- Carries a stepper's rotor and holds the lead screw that it drives. Positions are from the shaft's rear end.
- Rear bearing 5 x 13 x 4 mm, from 0 to 4 mm. Front bearing 8 x 14 x 4 mm, from 22 to 26 mm. No loose spacers.
- Rotor: two toothed stacks with an axially magnetised ring between them, 13.5 mm long in all, front face at 19.9 mm. Bore 8.5 mm, with a tab 1.5 mm wide reaching in to 3.9 mm radius. Bonded on, then ground with a 0.06 mm air gap to keep.
- Lead screw: stainless, 162 mm long, 5.98 mm over its crests, ends chamfered to 4 mm, joined for good.
- Past the front bearing there is an 11 mm hole, then a 10 mm one; the carriage comes as near as 34 mm.
- Loads: 39 N of thrust either way, 0.06 N m.
- 5,000 a year.

A magnetic shaft would short the ring magnet between the stacks, so I take 304 stainless steel. It is turned from bar in two chuckings. The journals and the rotor's seat are then ground between centres, since the air gap is only 0.06 mm.

The steps follow the order of assembly. The stacks slide on from the rear, over a 7.2 mm shoulder that clears their tabs, onto an 8.44 mm seat with a keyway. A 9.4 mm collar stops them at 19.9 mm. The collar's other side, at 22 mm, is the front bearing's shoulder. That bearing comes over the 7.8 mm nose, and the rear one goes on from its own end. Both journals are 0.005 mm over size, for a press fit. Forward thrust goes from the collar into the front bearing, but rearward only the grip of its inner ring holds the shaft, since the rear bearing floats on a spring washer. At the light end of k5 that grip is 0.001 mm, too little to trust with 39 N, so both inner rings also get retaining compound. On the front journal's 100 mm² it carries 0.4 N/mm².

The screw sits in a 6 mm socket, 18 mm deep. Three diameters of length guide it, and a step at the bottom stops its chamfer. But 0.02 mm of play over 18 mm lets the far end, 143 mm out, stray 0.17 mm to either side, so a fixture holds the screw true by its flanks while it is welded. Around the socket 1 mm of wall remains under the front journal and 0.84 mm under the keyway. The nose ends at 30 mm, where a laser can weld round the socket's mouth.

The part in CadQuery (millimetres):

```python
"""Rotor shaft. Rear journal, keyed seat for the stacks, collar, front journal, and a nose with the screw's socket. Each bearing goes on from its own end."""

from math import radians, tan
import cadquery as cq

DRILL_POINT = 140
LEAD_IN = 0.3  # chamfer of seats and spigots
SCREW_D = 6
FRONT_BEARING = (8, 14, 4)  # MR148ZZ
REAR_BEARING = (5, 13, 4)  # 695ZZ
JOURNAL_FIT = 0.005  # k5, tight in the inner rings
FRONT_JOURNAL_D, REAR_JOURNAL_D = FRONT_BEARING[0] + JOURNAL_FIT, REAR_BEARING[0] + JOURNAL_FIT
SHOULDER_D, SHOULDER_L, COLLAR_D, COLLAR_L, NOSE_D, NOSE_L = 7.2, 1.5, 9.4, 2.1, 7.8, 4
ROTOR_BORE, ROTOR_PLAY = 8.5, 0.06  # the stacks slide on and are bonded
KEY_W, KEY_TIP_R, KEY_PLAY, KEY_GAP = 1.5, 3.9, 0.04, 0.06  # a tab in each sheet's bore
SOCKET_DEPTH, SOCKET_DRILL_D, SOCKET_DRILL_DEPTH, CENTRE_D = 18, 5.8, 19.5, 1.6
ROTOR_SEAT_D, KEYWAY_W, KEYWAY_FLOOR_R = ROTOR_BORE - ROTOR_PLAY, KEY_W + KEY_PLAY, KEY_TIP_R - KEY_GAP
CAP_L = 6.5
CAP_FLOOR = 1.2
SHEET = 0.5
STATOR_SHEETS = 34
WAVE_H = 0.8
FRONT_POCKET = 4.5
STACK_L = STATOR_SHEETS * SHEET
STACK_Z = CAP_L
REAR_BEARING_Z = CAP_FLOOR + WAVE_H  # from the motor's rear face, as is the next; the shaft's rear end, z = 0 below, lies here in the motor
FRONT_BEARING_Z = STACK_Z + STACK_L + FRONT_POCKET - FRONT_BEARING[2]
ROTOR_SEAT_START, COLLAR_END = REAR_BEARING[2] + SHOULDER_L, FRONT_BEARING_Z - REAR_BEARING_Z  # along the shaft, from its rear end
COLLAR_START, NOSE_START = COLLAR_END - COLLAR_L, COLLAR_END + FRONT_BEARING[2]
SHAFT_L = NOSE_START + NOSE_L


def turned(outline):
    """A solid of revolution about z, from (radius, z) corners."""
    return cq.Workplane("XZ").polyline(outline).close().revolve(360, (0, 0, 0), (0, 1, 0))


rear, shoulder, seat, collar, front, nose = (d / 2 for d in (REAR_JOURNAL_D, SHOULDER_D, ROTOR_SEAT_D, COLLAR_D, FRONT_JOURNAL_D, NOSE_D))
centre, socket, drill = CENTRE_D / 2, SCREW_D / 2, SOCKET_DRILL_D / 2
shaft = turned([(0, centre / tan(radians(30))), (centre, 0), (rear - LEAD_IN, 0), (rear, LEAD_IN), (rear, REAR_BEARING[2]),
                (shoulder, REAR_BEARING[2]), (shoulder, ROTOR_SEAT_START), (seat - LEAD_IN, ROTOR_SEAT_START), (seat, ROTOR_SEAT_START + LEAD_IN),
                (seat, COLLAR_START), (collar, COLLAR_START), (collar, COLLAR_END), (front, COLLAR_END), (front, NOSE_START),
                (nose, NOSE_START + LEAD_IN), (nose, SHAFT_L), (0, SHAFT_L)])
screw_socket = turned([(0, 0), (socket + LEAD_IN * tan(radians(30)), 0), (socket, -LEAD_IN), (socket, -SOCKET_DEPTH), (drill, -SOCKET_DEPTH),
                       (drill, -SOCKET_DRILL_DEPTH), (0, -SOCKET_DRILL_DEPTH - drill / tan(radians(DRILL_POINT / 2)))])
keyway = (
    cq.Workplane("YZ", origin=(KEYWAY_FLOOR_R, 0, COLLAR_START / 2))
    .slot2D(COLLAR_START + KEYWAY_W, KEYWAY_W, 90)
    .extrude(collar)
)

result = shaft.cut(screw_socket.translate((0, 0, SHAFT_L))).cut(keyway)
```
